Design the body of a cable lug that bolts to a flat pad and holds one stranded conductor, 5.9 to 20.7 mm across, under a clamping screw. Measured from the point where the screw's upright axis meets the pad, the cable's axis crosses 20 mm up, parallel to the pad, and the axis of a 3/8 in or M10 bolt with a 25 mm washer stands 33.9 mm in front. The aluminium screw is 13/16-16 UN (20.64 mm), its full thread starts 5.2 mm above its tip, and it must still be held when the tip is clear of the cable's passage. With no cable in, the 17.6 mm rim of its domed nose must land on the passage's sides. The screw pushes with 12 kN, at most 16, and the body carries 430 A in dry equipment. Keep it within 80 mm long and 45 mm wide; 50,000 are needed a year at low cost.

The body needs a tall part round the cable and a low one under the bolt, so its side view is an L. I extrude that L in aluminium 6061-T6 and saw it into 38.1 mm slices, which leaves only three holes to machine. Corners are 0.8 mm and the root 0.6 mm for the die.

A 23.25 mm bore gives splayed strands 2.5 mm of room, and the screw's 17.6 mm rim lands on its sides. The walls beside it are 7.4 mm, so 16 kN puts 16,000 / (2 × 7.4 × 30.2) = 36 MPa of mean tension in them. At 39.7 mm high, the roof is 8.1 mm thick. Less 0.7 mm of countersink and the screw's 5.2 mm without full thread, 2.2 mm of thread still holds when the bore is clear.

The tongue is 7.5 mm thick, which keeps 430 A to 2.1 A/mm² beside the 10.5 mm bolt hole. The washer clears the barrel by 6.3 mm. A chamfer at the back leads the strands in, and tin plating suits copper and aluminium.

CAD program (build123d, mm):

```python
"""Lug body."""

from build123d import *

WIDTH = 38.1
LENGTH = 71.4
HEIGHT = 39.7
BARREL_LENGTH = 30.2
TONGUE_THICKNESS = 7.5
CORNER_RADIUS = 0.8
ROOT_RADIUS = 0.6
BORE_D = 23.25  # takes a stranded 500 kcmil conductor, 20.7 across
BORE_Z = 20
ENTRY_CHAMFER = 0.8  # leads the strands in at the back
BOLT_HOLE_D = 10.5  # one-hole lug for a 3/8 in or M10 stud
BOLT_HOLE_FROM_END = 22.4
BOLT_CSK_D = 11.2
THREAD_CSK_D = 22
THREAD_D = 20.64
BACK_Y = BARREL_LENGTH / 2
BOLT_HOLE_Y = BACK_Y - LENGTH + BOLT_HOLE_FROM_END


def extruded_section():
    with BuildSketch(Plane.YZ) as section:
        with Locations((BACK_Y, 0)):
            Rectangle(BARREL_LENGTH, HEIGHT, align=(Align.MAX, Align.MIN))
            Rectangle(LENGTH, TONGUE_THICKNESS, align=(Align.MAX, Align.MIN))
        root, *corners = section.vertices().sort_by_distance((-BARREL_LENGTH / 2, TONGUE_THICKNESS, 0))
        fillet(corners, CORNER_RADIUS)
        fillet(section.vertices().sort_by_distance(root)[0], ROOT_RADIUS)
    return section.sketch


with BuildPart() as body:
    extrude(extruded_section(), amount=WIDTH / 2, both=True)
    # Cable bore, right through the barrel from a chamfered mouth at the back
    with Locations(Plane((0, BACK_Y, BORE_Z), z_dir=(0, 1, 0))):
        CounterSinkHole(BORE_D / 2, BORE_D / 2 + ENTRY_CHAMFER, counter_sink_angle=90)
    # Tapped hole; its thread runs out down the bore's side walls
    with Locations((0, 0, HEIGHT)):
        CounterSinkHole(THREAD_D / 2, THREAD_CSK_D / 2, HEIGHT - BORE_Z, counter_sink_angle=90)
    # Bolt hole in the tongue
    with Locations((0, BOLT_HOLE_Y, TONGUE_THICKNESS)):
        CounterSinkHole(BOLT_HOLE_D / 2, BOLT_CSK_D / 2, counter_sink_angle=90)

result = body.part
```
